We need a cover for the electronics bay of a small combat robot, three a year. Measure x from the centre line and y rearward from the weapon's axis.

- The tub's rim is 144 wide and runs from y = 36.3 to 133.2. The opening inside it is 130 wide and runs from y = 40.3 to 125.2.
- At the front, two uprights rise above the rim outside x = ±62.6. Their R3 roots end at y = 39.3.
- M4 threads lie at (±66.6, 49.5), (±66.6, 86.6) and (±25.6, 97.6).
- A moving belt, 4 wide and centred on x = -52.6, rises through the rim's plane ahead of y = 45.
- Heat comes from motors at (±46, 112) and (-19, 61), a circuit board at (0, 94.5) and a controller at (-43, 86).

The cover holds the battery down on foam and keeps metal chips off. The board's power lamp must be seen through it. It may weigh 35 g.

The lamp asks for a clear sheet and the fight for a tough one, so the lid is polycarbonate, milled from flat sheet with a 2 mm cutter and no tooling of its own. A laser would char it. At 2 mm it weighs about 28 g; 3 mm would weigh 43 g and break the limit.

The outline stays 0.3 mm inside the tub's sides and steps back to y = 39.9 to clear the uprights' roots. A notch 9 mm wide runs back to y = 57, which gives the belt at least 2 mm on either side and room to flap. Corners are rounded to 1.5 mm, because sharp inside corners start cracks in polycarbonate.

Six 4.4 mm holes take the screws. Over each of the five heat sources lie four slots, 18 x 3 mm. They are narrow, so that larger debris stays out. Metal chips under 3 mm would still fall through bare slots onto the live board and controller, where they could short the battery, so nylon mesh with openings of 0.5 mm at most is stuck over all twenty slots, in five patches of 30 x 24 mm. They lie on the lid's top, because beneath it they would rest on the tub's inner walls and hold the lid up. Double-sided tape 3 mm wide holds each patch all round, and is clear so that the board's lamp still shows. The controller's patch has one corner cut off, to clear the head of the screw at (-25.6, 97.6). Mesh and tape add less than 1 g, which makes about 29 g in all. With 0.2 mm threads, half of the slots' area stays open to the air.

The belt's notch has to stay open, and chips can still get in there. The electronics' designer is therefore asked for a coat of insulating lacquer, 0.05 to 0.1 mm thick, on the board's and controller's bare joints, but not in their sockets. It must be dry before the lid goes on, because its solvent can crack polycarbonate.

CAD program (FreeCAD, mm):

```python
"""Lid."""

import math
import FreeCAD as App
import Part
from FreeCAD import Vector

LEFT, RIGHT = 1, -1
SIDES = (LEFT, RIGHT)
CLEARANCE = {2: 2.3, 2.5: 2.8, 3: 3.3, 4: 4.4}
BELT_PITCH = 3
BEATER_TEETH, MOTOR_TEETH, WEAPON_BELT_TEETH = 30, 26, 69
WHEEL_TEETH, DRIVE_BELT_TEETH = 24, 71


def pitch_radius(teeth):
    return teeth * BELT_PITCH / (2 * math.pi)


def belt_centres(teeth_1, teeth_2, belt_teeth):
    free = BELT_PITCH * (belt_teeth - (teeth_1 + teeth_2) / 2) / 2
    return free - (pitch_radius(teeth_1) - pitch_radius(teeth_2)) ** 2 / (2 * free)


BEATER_Z = 39
MOTOR_Z = 29
WEAPON_CENTRES = belt_centres(BEATER_TEETH, MOTOR_TEETH, WEAPON_BELT_TEETH)
MOTOR_Y = math.sqrt(WEAPON_CENTRES**2 - (BEATER_Z - MOTOR_Z) ** 2)
FRONT_Y = 41.7
REAR_Y = FRONT_Y + belt_centres(WHEEL_TEETH, WHEEL_TEETH, DRIVE_BELT_TEETH)
TUB_HALF = 72
TUB_FRONT = 36.3
FLOOR = 11.5
BELT_NOTCH = (-56.6, -47.6)
LID_HOLES = [(side * x, y) for side in SIDES for x, y in ((66.6, 49.5), (66.6, 86.6), (25.6, 97.6))]
UPRIGHT_X = 62.6
ROOT_R = 3
LID_THICK, LID_GAP, LID_NOTCH_Y, LID_REAR, LID_R = 2, 0.3, 57, 129, 1.5
VENT_SIZE, VENT_PITCH, VENT_COUNT = (18, 3), 7, 4  # length and width, spacing, slots in a row
DRIVE_VENTS = [(side * 46, REAR_Y) for side in SIDES]
WEAPON_VENTS = (-19, MOTOR_Y)
BOARD_Y = 94.5
WEAPON_ESC_AT = (-43, 86.2, FLOOR)


def holes(places, d, amount):
    """Cutters for round holes, up from the XY plane."""
    return [Part.makeCylinder(d / 2, amount, Vector(x, y, 0)) for x, y in places]


def slot(x, y, amount):
    """Cutter for one cooling slot, long in y."""
    length, width = VENT_SIZE
    r = width / 2
    h = length / 2 - r
    a, b = Vector(x + r, y - h, 0), Vector(x + r, y + h, 0)
    c, d = Vector(x - r, y + h, 0), Vector(x - r, y - h, 0)
    wire = Part.Wire([
        Part.LineSegment(a, b).toShape(),
        Part.Arc(b, Vector(x, y + h + r, 0), c).toShape(),
        Part.LineSegment(c, d).toShape(),
        Part.Arc(d, Vector(x, y - h - r, 0), a).toShape(),
    ])
    return Part.Face(wire).extrude(Vector(0, 0, amount))


def vents(centres, amount, count=VENT_COUNT):
    """Cutters for rows of cooling slots, up from the XY plane."""
    return [slot(x + (i - (count - 1) / 2) * VENT_PITCH, y, amount) for x, y in centres for i in range(count)]


def lid_corners():
    half, front, step = TUB_HALF - LID_GAP, TUB_FRONT + LID_GAP, UPRIGHT_X - LID_GAP
    behind = front + ROOT_R + LID_GAP  # clear of the uprights' roots
    return [(-half, behind), (BELT_NOTCH[0], behind), (BELT_NOTCH[0], LID_NOTCH_Y), (BELT_NOTCH[1], LID_NOTCH_Y), (BELT_NOTCH[1], front), (step, front), (step, behind),
            (half, behind), (half, LID_REAR), (-half, LID_REAR)]


corners = [Vector(x, y, 0) for x, y in lid_corners()]
plan = Part.Face(Part.makePolygon(corners + corners[:1]))
lid = plan.extrude(Vector(0, 0, LID_THICK))
lid = lid.makeFillet(LID_R, [e for e in lid.Edges if e.BoundBox.ZLength > LID_THICK / 2])
lid = lid.cut(holes(LID_HOLES, CLEARANCE[4], LID_THICK))
lid = lid.cut(vents([*DRIVE_VENTS, WEAPON_VENTS, (0, BOARD_Y), WEAPON_ESC_AT[:2]], LID_THICK))  # nylon mesh is stuck over them, on top

result = lid
Part.show(result)
```
